Customers bolt their grippers to this part, the last one of the robot arm. Its outer face follows ISO 9409-1-63-4-M6: 80 across, a 40 H7 recess 6 deep, four M6 threads on a 63 circle, and a 6 mm hole for a locating pin on the same circle.

On the arm's side it meets a round spigot, 75.95 across and 18 long, that stands out from a rim 112 across. The spigot has eight M5 threads round its side, pointing outward, 9.5 from the rim. A signal cable comes out of the middle and must end at an M8 × 1 panel socket on the side, which needs up to 8 mm of thread and room behind it for the wires. An emergency stop can bend the joint with 175 N m. Dust and splashes; 300 a year.

The spigot's threads point outward, so the flange becomes a cup that slips over it: a 76 bore 19 deep, in a neck 88 across. Eight countersunk M5 screws go in from the side, their heads just under the skin. At 175 N m the worst one carries 4 × 175 / (8 × 0.076) = 1.2 kN.

Behind the spigot a room 62 across and 17 deep lets the cable turn toward the socket. The wall there is 9 thick. On the bare round side the socket's head, 10 across, would stand 0.3 clear at two edges, and splashes would get in. So it seals on a spot face 12 across and 0.5 deep, which still leaves 8.5 of wall, enough for the socket's 8 mm of thread.

The floor is 17 thick. It takes M6 holes 14 deep without breaking into the room, and still leaves 11 under the 6 mm recess. A 20 mm hole in the middle runs through. In all that makes 19 + 17 + 17 = 53 mm.

I turn it from 6061. Recess and bore open to opposite ends and need two clampings, so the second is set true to the first with a dial gauge, to make them run true to each other.

CAD program (build123d, mm):

```python
"""Tool flange."""

import math
from types import SimpleNamespace as Sizes
from build123d import *

DOWN = (Align.CENTER, Align.CENTER, Align.MAX)
CUT = Mode.SUBTRACT
CLEAR = {3: 3.4, 4: 4.5, 5: 5.5, 6: 6.6, 8: 9, 10: 11, 12: 13.5, 16: 17.5}  # clearance holes, ISO 273
HEAD = {3: 5.5, 4: 7, 5: 8.5, 6: 10, 8: 13, 10: 16, 12: 18, 16: 24}  # socket cap screws, ISO 4762
SUNK = 2.24  # head of a countersunk screw, in diameters, ISO 10642
LEAD = 0.5  # lead-in chamfer
RIM_GAP, RIM_T = 1, 4  # an output flange's rim, beside the housing's mouth
SPIGOT_L, RING_AT = 18, 9.5  # its spigot, and the ring of screws that holds it
RING_SINK = 0.5
PILOT = 2.5  # depth of pilots and spigots inside a joint
SEAL_W = 6
PLATE_T = 9  # brake plate
BOARD_LIFT = 10
SMALL = Sizes(name="Small", bearing=(25, 37, 7), shoulder=27, shaft_bore=19.5, flats=23, ring_seat=22, brake_d=64, brake_h=17, brake_pcd=56, brake_m=3, disc_d=46, brake_nm=2,
              ring_d=34, tube_d=18, tube_bore=13, tube_bearing=(17, 26, 5), tube_seat=16, post_pcd=74, post_m=3, post_l=25, carrier_t=6.5, board_d=83, board_hole=15,
              power_d=4.2, bus_d=2.5, phase_d=1.6, phase_pitch=3.96, drop=15)


def drive_sizes(gear_nm=None, winding="", **given):
    """A joint size, with the places along its axis that follow from its parts."""
    s = Sizes(winding=winding, **given)
    s.gear_rated, s.gear_peak = gear_nm or (s.rated, s.peak)  # the reducer's own figures, where the motor sets the joint's
    s.r = s.d / 2
    s.skirt = s.out_z + SEAL_W  # the housing reaches this far over the reducer
    s.seal_bore, s.skirt_bore, s.flange_d, s.hub_d = s.d - 6, s.d - 8, s.d - 9, s.d - 20
    s.rim_z = -s.skirt - RIM_GAP - RIM_T  # where the next link seats
    s.rotor_z = s.depth + 5.5
    s.stack_z = s.rotor_z + 2
    s.stack_end = s.stack_z + s.stack
    s.hub_end = s.stack_end + 2
    s.input_end = s.depth + 1.5 + s.sink
    s.coil_bore = s.motor_d - 2 * s.motor_rim + 1
    s.bearing_z = s.stack_end + s.coil + 1.5
    s.plate_z = s.bearing_z + PILOT
    s.brake_z = s.bearing_z + PLATE_T
    s.motor_ring_z = s.brake_z + s.rear.brake_h + 1
    s.carrier_z = s.brake_z + s.rear.post_l
    s.carrier_top = s.carrier_z + s.rear.carrier_t
    s.out_ring_z = s.carrier_top + 0.5
    s.board_z = s.carrier_top + BOARD_LIFT
    s.plate_d = s.plate_pcd + HEAD[s.plate_m] + 2
    return s


WRIST = drive_sizes(name="Wrist", d=112, bulge=10, cap_h=55, cap_round=10, wall=5, ledge=9.5, cap_m=3, core_r=51, rear=SMALL,
                    size=25, ratio=100, rated=67, peak=170, speed=234, body=85, depth=24, flange_t=9, pcd=95, n=8, m=4, out_z=17, out_d=68, out_pcd=48, out_n=8, out_m=5,
                    input_d=42, input_bore=26, input_pcd=33.5, input_m=3, sink=2.5, motor_d=70, stack=18, coil=5, gap_d=51, rotor_bore=40, motor_rim=2, slots=18, poles=20, motor_nm=1.25,
                    plate_pcd=77, plate_m=4, spigot=76, spigot_bore=60, ring_n=8, ring_m=5, grams=(950, 320, 130, 160, 110, 112))
TOOL = Sizes(neck_d=88, neck_l=28, d=80, length=53, pcd=63, m=6, recess=40, recess_l=6, pin=6, thread=14, pin_hole=9, floor=17, room=62, socket_z=-40)
TOOL_SOCKET = Sizes(m=8, pitch=1, spot=12, sunk=0.5)  # M8 circular connector, IEC 61076-2-104, and the spot face that it seals on


def polar(pcd, n, start=0.0):
    """Points evenly spaced round a circle."""
    return [(pcd / 2 * math.cos(a), pcd / 2 * math.sin(a)) for a in (math.radians(start + 360 * k / n) for k in range(n))]


def under(z):
    """The plane at height z, seen from below; its y is the piece's -y."""
    return Plane((0, 0, z), x_dir=(1, 0, 0), z_dir=(0, 0, -1))


def half_section(*corners):
    """A section to revolve about z. Corners are (diameter, z), or (diameter, z, chamfer)."""
    with BuildSketch(Plane.XZ, mode=Mode.PRIVATE) as section:
        Polygon(*[(c[0] / 2, c[1]) for c in corners], align=None)
        for d, z, size in (c for c in corners if len(c) == 3):
            chamfer(section.vertices().sort_by_distance((d / 2, z, 0))[0], size)
    return section.sketch.face()


def holes(plane, points, d, depth):
    """Drills into the part at hand, down from the plane."""
    with Locations(*[plane.location * Pos(*p) for p in points]):
        Cylinder(d / 2, depth, align=DOWN, mode=CUT)


def ring_places(d, n, z, start=0.5):
    """Places round a cylinder about z, each looking outward; the first lies so many pitches from x."""
    return [Plane((x, y, z), x_dir=(0, 0, 1), z_dir=(x, y, 0)).location for x, y in polar(d, n, start * 360 / n)]


def ring_holes(places, m, wall):
    """Countersunk holes for a ring of screws, their heads just under the skin."""
    with Locations(*[p * Pos(0, 0, -RING_SINK) for p in places]):
        Cylinder(CLEAR[m] / 2, wall + 1, align=DOWN, mode=CUT)
        with Locations((0, 0, 1)):
            Cone(CLEAR[m] / 2, SUNK * m / 2 + 1, (SUNK * m - CLEAR[m]) / 2 + 1, align=DOWN, mode=CUT)


def tool_points():
    return polar(TOOL.pcd, 4, 45)


def tool_ring():
    return ring_places(TOOL.neck_d, WRIST.ring_n, -RING_AT)


def tool_socket_plane():
    return Plane((TOOL.d / 2 - TOOL_SOCKET.sunk, 0, TOOL.socket_z + 8), x_dir=(0, 0, 1), z_dir=(1, 0, 0))


face, floor = -TOOL.length, TOOL.floor - TOOL.length
with BuildPart() as flange:
    revolve(half_section((WRIST.spigot, 0, LEAD), (TOOL.neck_d, 0, LEAD), (TOOL.neck_d, -TOOL.neck_l + 4, 3), (TOOL.d, -TOOL.neck_l + 4), (TOOL.d, face, LEAD), (TOOL.recess, face, LEAD),
                         (TOOL.recess, face + TOOL.recess_l), (20, face + TOOL.recess_l), (20, floor), (TOOL.room, floor), (TOOL.room, -SPIGOT_L - 1), (WRIST.spigot, -SPIGOT_L - 1)), Axis.Z)
    holes(under(face), tool_points(), TOOL.m, TOOL.thread)
    holes(under(face), [(TOOL.pcd / 2, 0)], TOOL.pin, TOOL.pin_hole)
    holes(tool_socket_plane().offset(1), [(0, 0)], TOOL_SOCKET.spot, 1)  # spot face
    holes(tool_socket_plane(), [(0, 0)], TOOL_SOCKET.m, 10)
    ring_holes(tool_ring(), WRIST.ring_m, (TOOL.neck_d - WRIST.spigot) / 2)

result = flange.part
```
